This wheel body carries a rubber tyre and also acts as the crank of a robot's leg. Datum: the wheel's axis and the face where the hub bears, outboard positive.

The hub has a 22.5 mm flange, a pilot of 7.94 mm standing 2 mm out, and two M4 threads opposite each other at 8 mm radius. The crank pin is an M4 countersunk screw at 12 mm radius, 60 degrees from one hub thread. It is screwed tight into the wheel from the hub side, its head flush. A 7.5 mm column on it must seat 5 mm outboard of the datum.

The tyre's bore is 56.8 mm and 8 mm wide, from 5 mm inboard to 3 mm outboard; its lips reach in to 25.8 mm radius. It mustn't creep at the motor's 0.25 N m. The leg pushes the pin with 21 N, 7 mm out from the column's seat. Make 6,000 a year.

Spokes, a toothed rim and a boss in one piece, 6,000 times a year, call for a die casting. A380 also holds a thread. Walls get 2 to 6 degrees of draft; the 8 mm bore is reamed, and the crank hole is tapped and countersunk afterwards.

The web is 3 mm thick. The countersink uses 2.5 mm of it, which would leave half a millimetre of thread. A 2 mm boss on the outside brings that to 2.5 mm, about three and a half turns, and puts the column's seat at 5 mm.

The rim is 58 mm across, so the tyre is stretched by 2 %. Its 40 teeth key the rubber, so that torque doesn't rest on friction alone. Four spokes 12 mm wide join rim and hub, with the crank pin at the root of one. Two of the 4.3 mm holes in the hub take the hub's screws; the others there and in the spokes are spares.

The part in FreeCAD (millimetres):

```python
"""Wheel centre. z = 0 lies 3 mm outboard of the face where the hub bears. The crank pin's head lies flush in the web, where the hub's flange shuts it in."""

import math

import FreeCAD as App
import Part
from FreeCAD import Vector

M4, M4_CLEAR = 4, 4.3
CRANK = 12
COLUMN_D = 7.5
WHEEL_R, WHEEL_W, WEB = 29, 8, 3
TEETH, TOOTH_GAP = 40, 2  # cast on the rim, where they key the tyre
RIM_R, RIM_DRAFT, CORE_DRAFT = 24.4, 4, 6
SPOKE_W, WHEEL_HUB_R, SPOKE_HOLE_R, WINDOW_R = 12, 12.5, (14.5, 21), 2
HUB_SCREW_R, HUB_HOLE_STEP, PILOT_D = 8, 60, 8  # the hub's holes start one step from the crank
CRANK_BOSS, SINK_D = 2, 9  # a boss on the web for the crank pin's thread, and the countersink of its head
INNER_R = 0.6

ORIGIN, Z_AXIS = Vector(0, 0, 0), Vector(0, 0, 1)


def polar(length, degrees):
    angle = math.radians(degrees)
    return Vector(length * math.cos(angle), length * math.sin(angle), 0)


def spread(height, degrees):
    """How far a drafted wall moves sideways over a height."""
    return height * math.tan(math.radians(degrees))


def window_outline(grow, z):
    """The window between the spokes along +x and +y, with all its walls moved out by grow."""
    wall = SPOKE_W / 2 + WINDOW_R
    outer_r, inner_r = RIM_R - 1.2, WHEEL_HUB_R
    outer = math.sqrt((outer_r - WINDOW_R) ** 2 - wall ** 2)
    inner = math.sqrt((inner_r + WINDOW_R) ** 2 - wall ** 2)
    left, down = Vector(-1, 0, 0), Vector(0, -1, 0)
    out_1, out_2 = Vector(wall, outer, 0), Vector(outer, wall, 0)
    in_1, in_2 = Vector(inner, wall, 0), Vector(wall, inner, 0)

    # centre of each rounded corner, and the directions to the ends of its arc
    corners = [
        (out_1, left, out_1 * (1 / out_1.Length)),
        (out_2, out_2 * (1 / out_2.Length), down),
        (in_1, down, in_1 * (-1 / in_1.Length)),
        (in_2, in_2 * (-1 / in_2.Length), left),
    ]
    radius = WINDOW_R + grow
    lift = Vector(0, 0, z)
    arcs = []
    for centre, start, end in corners:
        middle = (start + end).normalize()
        arcs.append([centre + d * radius + lift for d in (start, middle, end)])

    a, b, c, d = arcs
    return Part.Wire([
        Part.Arc(*a).toShape(),
        Part.Arc(a[2], polar(outer_r + grow, 45) + lift, b[0]).toShape(),
        Part.Arc(*b).toShape(),
        Part.LineSegment(b[2], c[0]).toShape(),
        Part.Arc(*c).toShape(),
        Part.Arc(c[2], polar(inner_r - grow, 45) + lift, d[0]).toShape(),
        Part.Arc(*d).toShape(),
        Part.LineSegment(d[2], a[0]).toShape(),
    ])


def wheel_openings():
    """The four windows between the spokes and the plain holes, through the web."""
    grow = spread(WEB, CORE_DRAFT)
    window = Part.makeLoft([window_outline(grow, -WEB), window_outline(0, 0)], True, True)
    windows = [window.rotated(ORIGIN, Z_AXIS, angle) for angle in range(0, 360, 90)]
    in_hub = [polar(HUB_SCREW_R, angle) for angle in range(HUB_HOLE_STEP, 360, HUB_HOLE_STEP)]
    in_spokes = [polar(r, angle) for r in SPOKE_HOLE_R for angle in range(0, 360, 90) if angle or r > CRANK + SINK_D / 2]
    holes = [
        Part.makeCone(M4_CLEAR / 2 + grow, M4_CLEAR / 2, WEB, p + Vector(0, 0, -WEB))
        for p in in_hub + in_spokes
    ]
    return windows + holes


def wheel_recess():
    depth = WHEEL_W - WEB
    recess = Part.makeCone(RIM_R + spread(depth, RIM_DRAFT), RIM_R, depth, Vector(0, 0, -WHEEL_W))
    return recess.makeFillet(0.8, edges_at(recess, -WEB))


def wheel_casting():
    """The web's outer face lies on z = 0. Rim, teeth and boss taper outward, windows and holes open inward."""
    wheel = Part.makeCone(WHEEL_R, WHEEL_R - spread(WHEEL_W, RIM_DRAFT / 2), WHEEL_W, Vector(0, 0, -WHEEL_W))
    wheel = wheel.rotated(ORIGIN, Z_AXIS, 180 / TEETH)  # the cone's seam falls in a tooth gap
    gap = Part.makeCone(TOOTH_GAP / 2, TOOTH_GAP / 2 + spread(WHEEL_W, RIM_DRAFT), WHEEL_W, Vector(WHEEL_R, 0, -WHEEL_W))
    wheel = wheel.cut([gap.rotated(ORIGIN, Z_AXIS, (i + 0.5) * 360 / TEETH) for i in range(TEETH)])
    wheel = wheel.cut(wheel_recess())
    boss = Part.makeCone(COLUMN_D / 2 + spread(CRANK_BOSS, CORE_DRAFT), COLUMN_D / 2, CRANK_BOSS, Vector(CRANK, 0, 0))
    wheel = wheel.fuse(boss).removeSplitter()
    wheel = wheel.makeFillet(INNER_R, [e for e in edges_at(wheel, 0) if e.isClosed()])
    return wheel.cut(wheel_openings())


def edges_at(part, z):
    return [e for e in part.Edges if abs(e.BoundBox.ZMin - z) < 0.01 and abs(e.BoundBox.ZMax - z) < 0.01]


wheel = wheel_casting()
pilot = Part.makeCylinder(PILOT_D / 2, WHEEL_W + 2, Vector(0, 0, -WHEEL_W - 1))
pin_hole = Part.makeCylinder(M4 / 2, WEB + CRANK_BOSS + 2, Vector(CRANK, 0, -WEB - 1))
sink = Part.makeCone(SINK_D / 2, 0, SINK_D / 2, Vector(CRANK, 0, -WEB))
wheel = wheel.cut(pilot).cut(pin_hole).cut(sink)

result = wheel
Part.show(result)
```
